The input of a 1:1 right-angle gearbox passes 158 N m at 1,800 rpm, in both directions, through an overhung bevel pinion. Make 3,000 a year. Distances run outward from the point where the shaft axes cross.

- Mating gear: 18 straight teeth, module 4, 20 degrees, 16 mm face, 45 degree pitch cone, 0.2 mm backlash.
- The pinion enters through a 78 mm bore.
- Inner bearing cone: 34.99 mm bore, back at 40 mm, 3.5 mm corner radius.
- Outer cone: 25.4 mm bore, from 58.87 to 73.6 mm. A 2.5 mm spacer sits inside it, against the shaft.
- Behind it: a 1.4 mm washer and a 1.07 mm circlip, with a groove of 23.88 x 1.17 mm.
- Seal lip, 25.4 mm nominal, at about 78 mm.
- Customer's hub: 1 in bore, from 81 to 138.15 mm, with a 1/4 in key to ANSI B17.1.
- Tooth load: 5.2 kN, with 1.3 kN outward thrust.

Pinion and shaft are one forging in 20MnCr5, so no joint has to carry the torque between them. The teeth are forged with stock, finished, carburised and lapped with their gear; the bearing seats are ground.

Diameters fall toward the keyed end so that everything slides on from there. The large journal is 35.03 mm and the small one 25.44 mm, each 0.04 mm tight. The end is 25.38 mm, so the outer cone passes freely until its seat. A 3 mm fillet behind the pinion clears the cone's corner.

The shoulder at 56.37 mm locates the spacer. The circlip groove follows the outer cone's seat.

The keyseat is 55 mm long and stops about 2 mm outside the 81 mm plane, clear of the seal. The 21.8 mm core left under it sees 16 × 158,000 / (π × 21.8³) = 78 MPa in shear. The teeth are crowned by 0.02 mm to keep contact off their ends.

CAD program (build123d, mm):

```python
"""Pinion shaft. The pinion is forged in one with its shaft"""

from collections import namedtuple
from math import acos, asin, atan, cos, pi, radians, sin, sqrt, tan
from build123d import *

INCH = 25.4
LEAD, DRILL_TIP = 0.5, 140
JOURNAL_PRESS = 0.04
SEAT = 63
Bearing = namedtuple("Bearing", "bore outside width cone cup race angle rib nose radius")
SMALL = Bearing(bore=INCH, outside=50.29, width=14.22, cone=14.73, cup=10.67, race=47, angle=14, rib=37, nose=31, radius=1.3)
LARGE = Bearing(bore=34.99, outside=59.13, width=15.88, cone=16.76, cup=11.94, race=56, angle=15.5, rib=46, nose=40, radius=3.5)
Circlip = namedtuple("Circlip", "groove_d groove_w thickness section gap")
CUP_RING = Circlip(groove_d=53, groove_w=2.15, thickness=2, section=4.6, gap=6)
SHAFT_RING = Circlip(groove_d=23.88, groove_w=1.17, thickness=1.07, section=3, gap=4)
RING_LIP = 1.5
SHIM_T = 0.2
THIN_SHIM_T = 0.15
BOSS_H = 17.5
FLANGE_AT = SEAT + SHIM_T + 2 * THIN_SHIM_T
BOSS_AT = FLANGE_AT + BOSS_H
MODULE, TEETH, PRESSURE_ANGLE, FACE, BACKLASH = 4, 18, 20, 16, 0.2
CROWN, TIP_RELIEF = 0.02, 0.02  # taken off each flank at toe and heel, and at the tip
GEAR_D, GEAR_FRONT, GEAR_BACK = 76, 27.5, 40
GEAR_BORE = 26
HUB_R = 3
PITCH_CONE = radians(45)
CONE_DISTANCE = MODULE * TEETH / 2 / sin(PITCH_CONE)
MID_FACE = CONE_DISTANCE - FACE / 2
TIP_CONE = PITCH_CONE + atan(MODULE / CONE_DISTANCE)
ROOT_CONE = PITCH_CONE - atan(1.25 * MODULE / CONE_DISTANCE)
BASE_CONE = asin(sin(PITCH_CONE) * cos(radians(PRESSURE_ANGLE)))
SPACER_L = 2.5
WASHER_T = 1.4
INNER_CUP = GEAR_BACK + LARGE.width
RING_AT = INNER_CUP + RING_LIP
OUTER_CUP = RING_AT + CUP_RING.thickness
OUTER_CONE = OUTER_CUP + SMALL.width
PINION_SHOULDER = OUTER_CONE - SMALL.cone - SPACER_L
SHAFT_GROOVE_AT = OUTER_CONE + WASHER_T + SHAFT_RING.thickness - SHAFT_RING.groove_w
SHAFT_D, SHAFT_END, END_CHAMFER = INCH - 0.02, BOSS_AT + 2.25 * INCH, 1.5
SHAFT_TIP = [(SHAFT_D / 2, SHAFT_END - END_CHAMFER), (SHAFT_D / 2 - END_CHAMFER, SHAFT_END)]
KEY_W, KEY_PLAY, KEYSEAT_L, KEYSEAT_BREAK = INCH / 4, 0.05, 55, 0.25
KEYSEAT_W = KEY_W + KEY_PLAY / 2
key_floor = lambda d: (sqrt(d**2 - KEY_W**2) - KEY_W) / 2
END_KEYSEAT = (key_floor(INCH), SHAFT_END + KEY_W, SHAFT_END - KEYSEAT_L + KEY_W / 2)  # floor, and the centres of its round ends
KEYSEAT_LIP = sqrt(SHAFT_D**2 - KEYSEAT_W**2) / 2 - KEYSEAT_BREAK  # where its flanks end and the chamfer of their edges begins
END_TAP, END_PITCH, END_MOUTH = 5, 0.8, 6
END_DRILL, END_DEPTH = 4.2, 10
JOURNAL_D, LARGE_JOURNAL_D, GEAR_SEAT_D = (bore + JOURNAL_PRESS for bore in (SMALL.bore, LARGE.bore, GEAR_BORE))
COLLAR_D = 31
SHOULDER_R = 0.8
CENTRE_D = 4


def half_section(*corners):
    """A sketch to revolve about z, from corners (r, z) or (r, z, fillet radius)."""
    with BuildSketch(Plane.XZ) as sketch:
        Polygon(*[c[:2] for c in corners], align=None)
        for r, z, radius in (c for c in corners if len(c) == 3):
            fillet(sketch.vertices().sort_by_distance((r, z, 0))[0], radius)
    return sketch.sketch.face()


def point(d, angle=DRILL_TIP):
    """Length of a drill's or countersink's cone."""
    return d / 2 / tan(radians(angle / 2))


def drill_depth(depth, pitch):
    return depth + 3 * pitch


def tapped_hole(d, pitch, drill, depth, mouth, angle=90):
    """A blind thread below z = 0, with its countersink and the drilled hole beneath it."""
    floor = -drill_depth(depth, pitch)
    with BuildPart() as hole:
        revolve(half_section((0, 0), (mouth / 2, 0), (d / 2, -point(mouth - d, angle)), (d / 2, -depth), (drill / 2, -depth),
                             (drill / 2, floor), (0, floor - point(drill))))
    return hole.part


def ring_groove(inner_d, outer_d, start, width):
    return half_section((inner_d / 2, start), (outer_d / 2, start), (outer_d / 2, start + width), (inner_d / 2, start + width))


def ray(cone, turn=0):
    """The unit vector from the gear's apex at that cone angle, turned about the gear's axis."""
    return Vector(sin(cone) * cos(turn), sin(cone) * sin(turn), cos(cone))


def crowning(distance):
    return CROWN * (2 * (distance - MID_FACE) / FACE) ** 2


def half_gap(cone, distance, stock=0):
    """Half the angle between two flanks at that cone angle and distance from the apex: spherical involutes, crowned and relieved at the tip."""
    roll = lambda a: acos(min(1, cos(a) / cos(BASE_CONE))) / sin(BASE_CONE) - acos(min(1, tan(BASE_CONE) / tan(a)))
    eased = crowning(distance) + TIP_RELIEF * max(0, (cone - PITCH_CONE) / (TIP_CONE - PITCH_CONE)) ** 2 - stock
    return (pi + BACKLASH / MODULE) / (2 * TEETH) + roll(cone) - roll(PITCH_CONE) + eased / (distance * sin(cone))


def gap_section(distance, stock=0):
    """A tooth gap across the pitch line, with a fully round root; stock is what the forging leaves on it."""
    pitch_line, top = ray(PITCH_CONE), TIP_CONE + (0.3 + 2 * stock) / distance
    plane = Plane(pitch_line * distance, (0, 1, 0), pitch_line)
    place = lambda v: plane.to_local_coords(v * distance / v.dot(pitch_line))
    cones = [BASE_CONE + (top - BASE_CONE) * (k / 6) ** 2 for k in range(7)]
    left, right = ([place(ray(a, side * half_gap(a, distance, stock))) for a in cones] for side in (1, -1))
    with BuildSketch(plane) as section:
        with BuildLine():
            Spline(left)
            Spline(right)
            ThreePointArc(left[0], place(ray(ROOT_CONE + stock / distance)), right[0])
            Line(left[-1], right[-1])
        make_face()
    return section.sketch.face()


def tooth_gap(stock=0):
    with BuildPart() as gap:
        loft([gap_section(MID_FACE + way * (FACE / 2 + 1), stock) for way in (-1, 0, 1)])
    return gap.part


def gear_rim():
    """The blank's corners (r, z) from the front face over the tips to the back face."""
    toe, heel = (CONE_DISTANCE - FACE) * sqrt(2), CONE_DISTANCE * sqrt(2)
    toe_tip = toe / (1 + tan(TIP_CONE))
    return [(toe - GEAR_FRONT, GEAR_FRONT), (toe - toe_tip, toe_tip), (GEAR_D / 2, GEAR_D / 2 / tan(TIP_CONE)),
            (GEAR_D / 2, heel - GEAR_D / 2), (heel - GEAR_BACK, GEAR_BACK)]


def pinion_shank_outline():
    """Corners (r, z) from the pinion's back to the keyed end, over which both cones go on"""
    large, journal = LARGE_JOURNAL_D / 2, JOURNAL_D / 2
    return [(large, GEAR_BACK, HUB_R), (large, PINION_SHOULDER - 2 * LEAD), (large - LEAD, PINION_SHOULDER), (journal, PINION_SHOULDER, SHOULDER_R),
            (journal, SHAFT_GROOVE_AT), (SHAFT_D / 2, SHAFT_GROOVE_AT + SHAFT_RING.groove_w), *SHAFT_TIP]


def keyseat_outline(level, a, b):
    with BuildSketch(Plane.YZ.offset(level)) as slot:
        SlotCenterPoint((0, (a + b) / 2), (0, b), KEYSEAT_W)
    return slot.sketch


def keyed_shaft(outline, *keyseats):
    """A shaft between centres, with its keyseats in line; the edges of the open one are broken."""
    start = outline[0][1]
    with BuildPart() as shaft:
        revolve(half_section((0, start + point(CENTRE_D, 60)), (CENTRE_D / 2, start), *outline, (0, SHAFT_END)))
        add(Pos(Z=SHAFT_END) * tapped_hole(END_TAP, END_PITCH, END_DRILL, END_DEPTH, END_MOUTH, 60), mode=Mode.SUBTRACT)
        for keyseat in keyseats:
            extrude(keyseat_outline(*keyseat), COLLAR_D / 2, mode=Mode.SUBTRACT)
        extrude(keyseat_outline(KEYSEAT_LIP, *END_KEYSEAT[1:]), KEY_W / 2, taper=-45, mode=Mode.SUBTRACT)
    return shaft.part


gap = tooth_gap()
with BuildPart() as shaft:
    add(keyed_shaft(gear_rim() + pinion_shank_outline(), END_KEYSEAT))
    revolve(ring_groove(SHAFT_RING.groove_d, COLLAR_D, SHAFT_GROOVE_AT, SHAFT_RING.groove_w), mode=Mode.SUBTRACT)
    with PolarLocations(0, TEETH):
        add(gap, mode=Mode.SUBTRACT)

result = shaft.part
```
